In a contactor, this insulating slide joins the magnet's armature to three main bridges and one auxiliary bridge, and moves 8.5 mm. Take the underside of the housing's floor as datum, where the slide stops at rest. It passes slots 11.3 long and 14 wide at x -11, 6 and 23, and 8 wide at -26. Main bridges have a neck 9 wide between 10.5 ears 11.6 apart, are 2.5 thick, and rest 14.4 above datum; each has a spring, 6 across and 13.5 long, that pushes with up to 10 N. The auxiliary bridge (neck 3.2, ears 4.8, 0.8 thick) rests with its top 12.4 above, pushed up by a spring 8 long. The armature, 24 wide, lies 4 below datum, has a notch 11.2 wide and 1.2 deep, and is held by a flat 5 x 1 key 8 below. A blocked interlock strikes the slide's underside with 160 N, 28.8 from the middle. Once closed, the slide holds the interlock's rocker under the other contactor's slide with one of its sides; both must be flush, 29.7 from the middle. Rails on top, up to 36 above datum, serve an add-on block. Output: 40,000 a year.

The part must insulate, slide and take blows, so it is flame-retardant nylon with 30 % glass, injection moulded.

A foot 59.4 x 11 x 4 carries four columns. The foot is weakest between the key's cheek and the outer column: 160 N x 13.7 mm over 29 mm³ gives 75 MPa, which this nylon should bear; blows are still to be tested.

Each main window is 10.8 wide at the top and 9.3 below. A bridge enters at the top, drops until the narrow part embraces its neck, and is then barred by its own spring. Nothing needs screws. The auxiliary window works the same way upside down.

The armature lies against a cradle 32 long. Two tenons enter its notch, and cheeks 3 thick hold the key. Only the middle column is 13.7 wide; the others are narrower, so that one column alone guides sideways.

The mould parts through the middle, so its halves form the windows; two slides make the key's slots.

The model, in CadQuery:

```python
"""Carrier. z counts up from the underside of the contactor's base; the brief's datum is at z = 66 (FLOOR_Z)."""

import math

import cadquery as cq

DRAFT = 0.5
WALL = 2.5
POLE_XS = (-11, 6, 23)
POLE_W = 14
SIDE_X = POLE_XS[2] + POLE_W / 2
AUX_X = -26
AUX_W = 8
TAG_Z = 102
PLAY, SLIP = 0.3, 0.2
FLOOR_Z = 66
DECK_Z = FLOOR_Z + WALL
GAP = 6.4
AUX_WIPE = 0.8
STACK = 24
FOOT_Z = 62
KEY_W = 5
KEY_T = 1
KEY_Z = 58
CHEEK = 3
CRADLE_L, TENON = 32, 1
COPPER = 2.5
TIP_H = 1.5
BRIDGE = dict(waist=9, ears=10.5, end=8, length=28, t=COPPER, pip=4, pip_h=0.6)  # 20 mm2 at least, for the 70 A neutral
AUX_BRIDGE = dict(waist=3.2, ears=4.8, end=3.6, length=27, t=0.8, pip=1.6, pip_h=0.3)
LIFT = 7.5
AUX_TIP_H = 0.8
AUX_Z = 80
CARRIER_T, CARRIER_Z = 11, 99.5
CONTACT_SPRING = (6, 0.7, 13.5)
AUX_SPRING = (3, 0.3, 8)
STRIP_Z = DECK_Z + COPPER
BRIDGE_Z = STRIP_Z + 2 * TIP_H + GAP
AUX_BRIDGE_Z = AUX_Z - 2 * AUX_TIP_H
AUX_SEAT_Z = AUX_BRIDGE_Z - AUX_BRIDGE["t"] - AUX_SPRING[2]

roof, step, aux_step = BRIDGE_Z + COPPER + CONTACT_SPRING[2], BRIDGE_Z + LIFT - 0.5, AUX_BRIDGE_Z - 2
cheek_x = (STACK + CHEEK + PLAY) / 2


def bars(xs, width, low, high, draft=DRAFT, length=CARRIER_T, start=0):
    """Drafted blocks at each x, from y = start out to half the length."""
    depth, height = length / 2 - start, high - low
    inset = depth * math.tan(math.radians(draft))
    return (
        cq.Workplane("XY", origin=(0, start, low))
        .pushPoints([(x, 0) for x in xs])
        .wedge(width, depth, height, inset, inset, width - inset, height - inset, centered=(True, False, False))
    )


# One half, on the +y side of the parting plane
half = (
    bars([0], 2 * (SIDE_X - PLAY), FOOT_Z, FLOOR_Z)
    .union(bars(POLE_XS, POLE_W - 2 * PLAY, FOOT_Z, CARRIER_Z))
    .union(bars(POLE_XS[1:2], POLE_W - PLAY, FOOT_Z, CARRIER_Z))  # the middle column guides
    .union(bars([AUX_X], AUX_W - 2 * PLAY, FOOT_Z, CARRIER_Z))
    .union(bars([POLE_XS[1] - 4.5, POLE_XS[1] + 4.5], WALL, CARRIER_Z - 1, TAG_Z))  # rails for an add-on block
    .union(bars([AUX_X + 1.5], WALL, CARRIER_Z - 1, CARRIER_Z + 1))
    .union(bars([-cheek_x, cheek_x], CHEEK, KEY_Z - 3, FLOOR_Z))
    # The armature lies against a cradle, and two tenons enter its notch
    .union(bars([0], STACK - 2, FOOT_Z, FOOT_Z + WALL, length=CRADLE_L))
    .union(bars([-STACK / 3, STACK / 3], WALL, FOOT_Z - TENON, FOOT_Z + 1))
    # A bridge passes the wide part of its window and then embraces the narrow part; its spring bars the way back
    .cut(bars(POLE_XS, BRIDGE["waist"] + PLAY, BRIDGE_Z, roof, -DRAFT))
    .cut(bars(POLE_XS, BRIDGE["ears"] + PLAY, step, roof, -DRAFT))
    .cut(bars([AUX_X], AUX_BRIDGE["waist"] + PLAY, AUX_SEAT_Z, AUX_BRIDGE_Z + AUX_WIPE, -DRAFT))
    .cut(bars([AUX_X], AUX_BRIDGE["ears"] + PLAY, AUX_SEAT_Z, aux_step, -DRAFT))
    # cored from both faces down to a web
    .cut(bars(POLE_XS, 9, FLOOR_Z, BRIDGE_Z - WALL, -DRAFT, start=1))
    .cut(bars([AUX_X], 4, FOOT_Z + 2, AUX_SEAT_Z - 2, -DRAFT, start=1))
    .cut(bars([AUX_X], 4, AUX_Z + 2, CARRIER_Z - 2, -DRAFT, start=1))
)

pips = (
    cq.Workplane("XY", origin=(0, 0, roof - 1))
    .pushPoints([(x, 0) for x in POLE_XS])
    .circle(BRIDGE["pip"] / 2)
    .extrude(2)
)
aux_pip = cq.Workplane("XY", origin=(AUX_X, 0, AUX_SEAT_Z - 1)).circle(1).extrude(1.8)
key = cq.Workplane("XY", origin=(0, 0, KEY_Z)).box(2 * STACK, KEY_W + SLIP, KEY_T + SLIP)

carrier = half.mirror("XZ", union=True).union(pips).union(aux_pip).cut(key)

result = carrier
```
